A switch box of up to 10 kg is pushed straight on to the side of a busway duct. Two supports on its upper wall must take the weight on the duct's flange edge and line the box up on the way in.

Datum is the plane where the box's back meets the flange. The flange is 3 mm thick behind that plane, and its edge is flush with the outside of the box wall. The wall is flat, 1.5 mm steel, and free for 50 mm in front of the plane. The supports sit 300 mm apart.

The first electrical contact touches 28 mm before home, and the box must be guided by then. In service the operator adds a 130 N downward pull, up to 136 mm to one side of the middle, so one support may carry 173 N.

We need 6,000 a year, painted with the box.

Since wall and flange edge are flush, a straight strap on the wall slides along the edge without any joggle. I cut it from 2.5 mm DC01 by laser, 30 mm wide, and bend only its toe.

The straight part is 56 mm long. Half lies on the wall for spot welds. The other 28 mm reaches behind the datum, so the straight part comes on to the flange edge just as the first contact touches, with nothing to spare. Beyond that a 10 mm toe flares out at 30 degrees and gives about 5.6 mm of catch for a box held overhead.

In service the load sits close to the wall. With a weld 14 mm in front of the datum, the arm to the flange's middle is 15.5 mm, and 173 x 15.5 / 31 mm³ = 86 MPa. During plugging, 49 N at the end of the straight part, 42 mm from the weld, gives 66 MPa. The free corners on the wall are rounded to 3 mm.

The model, in OpenSCAD:

```openscad
// Hanger. It rides on the edge of the duct's upper flange: it bears the weight, and guides the box while its electrical contacts engage.
// y = 0 is where the toe's bend starts. The datum, where the box's back meets the flange, is at y = 28, and the box's wall lies beyond it.
// z = 0 is the face that lies on the wall and the flange's edge.

$fn = 96;

STRAP = 2.5;
HANGER_W = 30;
HANGER_L = 56;
HANGER_TOE = 10;
TOE_ANGLE = 30;
BEND_R = 2;  // inside radius
CORNER_R = 3;

eps = 0.01;

// Points of an upward bend that starts at y = 0, as [y, z].
function bend(r, t, angle, steps = 16) =
    [for (i = [0 : steps])
        let (a = angle * i / steps)
        [-r * sin(a), t + BEND_R - r * cos(a)]];

function reversed(points) = [for (i = [len(points) - 1 : -1 : 0]) points[i]];

// A bend and a flat at the edge y = 0, with a small overlap into the strap.
module fold(width, t, angle, r, length) {
    outer = bend(t + r, t, angle);
    inner = bend(r, t, angle);
    flat = length * [-cos(angle), sin(angle)];

    rotate([90, 0, 90])
        linear_extrude(width, center = true)
            polygon(concat(
                [[eps, 0]],
                outer,
                [outer[len(outer) - 1] + flat, inner[len(inner) - 1] + flat],
                reversed(inner),
                [[eps, t]]
            ));
}

// A flange with round outer corners.
module tongue(width, length, r) {
    hull() {
        translate([-width / 2, 0])
            square([width, length - r]);
        for (x = [-1, 1])
            translate([x * (width / 2 - r), length - r])
                circle(r);
    }
}

union() {
    linear_extrude(STRAP)
        tongue(HANGER_W, HANGER_L, CORNER_R);
    fold(HANGER_W, STRAP, TOE_ANGLE, BEND_R, HANGER_TOE);
}
```
